The low wall round the front of a driverless pallet stacker is the first thing to meet an obstacle. Positions: x forward from the bulkhead, y from the centre line, z from the floor.

It has to:
- join the body's side plates at x 600, whose outer faces are at y ±348, and lie flush with the 2 mm covers on them, which end there too;
- close the gap between a steel floor plate, z 24 to 36, and a steel shelf whose top is at z 136, and hold both;
- clear two castors that swing 63 mm round x 720, y ±265;
- reach further forward than a scanner guard above it, which ends at x 972;
- carry a stick-on rubber safety strip, 36 mm high, that can't follow sharp corners. Its lead enters on the left at x 640, z 62;
- survive bumps at walking pace.

100 a year.

A wall that takes bumps and is welded to plates on both edges calls for plain steel. I cut a strip of 5 mm S235 by laser and bend it into one piece, so there is no seam at the front where it gets hit.

It is 112 mm high, from z 24 to 136, and covers the edges of both plates. The sides stand at y ±350, 2 mm proud of the side plates and flush with their covers. Their inner faces clear the swinging castors by 17 mm. The front lies at x 975, 3 mm ahead of the scanner guard, so the wall touches first.

Slanted corners join front and sides through four bends of about 50° and 40°. Their inside radius is 60 mm, gentle enough for the rubber strip to lie flat. A 15 mm hole takes the strip's lead through the left side.

CAD program (CadQuery, mm):

```python
"""Apron wall."""

import cadquery as cq

STACKER_FLOOR = (24, 36)
APRON_LINE, APRON_TOP = [(600, 350), (840, 350), (975, 190)], 136
APRON_BEND = 60  # inside radius
FENDER_T = 5
SAFETY_EDGE_SOCKET = (640, APRON_LINE[0][1] - 12, 62)


def fender_line(half):
    """The line round the front, from right to left."""
    return [(x, -y) for x, y in half] + half[::-1]


x, y, z = SAFETY_EDGE_SOCKET
height = APRON_TOP - STACKER_FLOOR[0]
floor = cq.Workplane("XY", origin=(0, 0, STACKER_FLOOR[0]))

# the space behind the wall, open to the rear
back = (APRON_LINE[0][0] - 20, APRON_LINE[0][1])
inside = (
    floor.polyline(fender_line([back, *APRON_LINE[1:]])).close()
    .offset2D(-FENDER_T, "intersection")
    .extrude(height)
    .edges("|Z and (not <X)").fillet(APRON_BEND)
)

wall = (
    floor.polyline(fender_line(APRON_LINE)).close()
    .extrude(height)
    .edges("|Z and (not <X)").fillet(APRON_BEND + FENDER_T)
    .cut(inside)
    .cut(cq.Workplane("XZ", origin=(x, y + 20, z)).circle(15 / 2).extrude(20))
)

result = wall
```
